- Takes the tooth play out of a robot's forearm drive. It runs loose beside the main gear, and springs turn it against the pinion's other flank.
- Datum: the main gear's front face.
- Seat: Ø65.94, from 0 to a Ø70 shoulder at 8.2 mm.
- Main gear: 72 teeth, module 2, shift −0.4. The pinion, 85 mm away, has teeth to 8.5 mm.
- Six springs lie half sunk in the main gear's face, at 52 mm radius, from 30° in steps of 60°: Ø9.6 outside, 31.5 mm free, 22.4 mm fitted, 15.4 N/mm. Seen from the front, the main gear's pockets back the springs' clockwise ends and run 34 mm counterclockwise from there.
- A Ø5 hole through the main gear, at 58 mm radius and 180°, takes an assembly pin.
- Runs in oil; 1,500 a year.

To mesh with the same pinion it has the main gear's teeth: 72, module 2, shift −0.4. It is 8 mm wide, which leaves 0.2 mm of end play before the shoulder. The bore is ground to Ø66, 0.06 mm over the seat, so it turns freely.

Six pockets, 5 mm deep, take the other half of the springs and leave a 3 mm floor. Each spring bears on the pocket's square end. The pockets are 34 mm long, so the springs fit in at their free 31.5 mm, and the gear is then wound by two teeth. That gives 6 × 9.1 × 15.4 × 0.052 m = 44 Nm. A Ø5 hole in line with the main gear's lets a pin hold it wound until the pinion is in.

About 7 mm of rim stays between the pockets' rounded corners and the tooth roots. 16MnCr5 is hobbed, then case-hardened, so the flanks wear like the main gear's.

CAD program (CadQuery, mm):

```python
"""Scissor gear."""

import math
import cadquery as cq

PRESSURE_ANGLE = 20


def polar(r, angle):
    return r * math.cos(math.radians(angle)), r * math.sin(math.radians(angle))


MODULE, TEETH, WIDTH, SHIFT, BORE = 2, 72, 8, -0.4, 66
BORE_CHAMFER = 0.5
SPRING_FREE = 31.5
SPRING_R = 52
SPRING_ANGLES = range(30, 360, 60)
WOUND_TEETH, SPRING_POCKET_L, SPRING_POCKET_W, SPRING_POCKET_DEPTH = 2, 34, 13, 5
SPRING_L = round(SPRING_FREE - WOUND_TEETH * math.tau * SPRING_R / TEETH, 1)
WINDING_HOLE = (5, (-58, 0))  # a pin through both gears keeps the springs wound until the pinion is in mesh
BACKLASH = 0.02  # of the module, on each gear; hobbed and hardened teeth need more than ground ones


def involute(angle):
    return math.tan(angle) - angle


def half_tooth(module, teeth, shift, r):
    """Half the angle, in degrees, that a tooth takes up at radius r."""
    pressure = math.radians(PRESSURE_ANGLE)
    base = module * teeth / 2 * math.cos(pressure)
    at_pitch = (math.pi / 2 + 2 * shift * math.tan(pressure) - BACKLASH) / teeth
    return math.degrees(at_pitch + involute(pressure) - involute(math.acos(min(base / r, 1))))


def toothed(module, teeth, shift):
    """The outline of a spur gear with a tooth on +x."""
    tip, step = module * (teeth + 2 + 2 * shift) / 2, 360 / teeth
    root = tip - 2.25 * module
    flank = [(r, half_tooth(module, teeth, shift, r)) for r in (root + (tip - root) * k / 6 for k in range(7))]
    profile = cq.Workplane("XY")
    for k in range(teeth):
        rising = [polar(r, k * step - a) for r, a in flank]
        falling = [polar(r, k * step + a) for r, a in reversed(flank)]
        following = polar(root, (k + 1) * step - flank[0][1])
        profile = profile.spline(rising).lineTo(*falling[0]).spline(falling).lineTo(*following)
    return profile.close()


def spring_pocket():
    """Each spring bears on the square end of its pocket; the two gears' pockets run on to opposite sides."""
    return (
        cq.Workplane("XY")
        .box(SPRING_POCKET_W, SPRING_POCKET_L, SPRING_POCKET_DEPTH, centered=(True, False, False))
        .edges("|Z and >Y").fillet(1.5)
        .edges("|Z and <Y").fillet(5.5)
        .translate((SPRING_R, SPRING_L / 2 - SPRING_POCKET_L, 0))
    )


wheel = (
    toothed(MODULE, TEETH, SHIFT)
    .extrude(WIDTH)
    .faces(">Z").workplane(origin=(0, 0, 0))
    .hole(BORE)
    .edges("%CIRCLE").chamfer(BORE_CHAMFER)
)

pocket = spring_pocket()
for angle in SPRING_ANGLES:
    wheel = wheel.cut(pocket.rotate((0, 0, 0), (0, 0, 1), angle))

d, at = WINDING_HOLE
result = wheel.faces(">Z").workplane(origin=(0, 0, 0)).pushPoints([at]).hole(d)
```
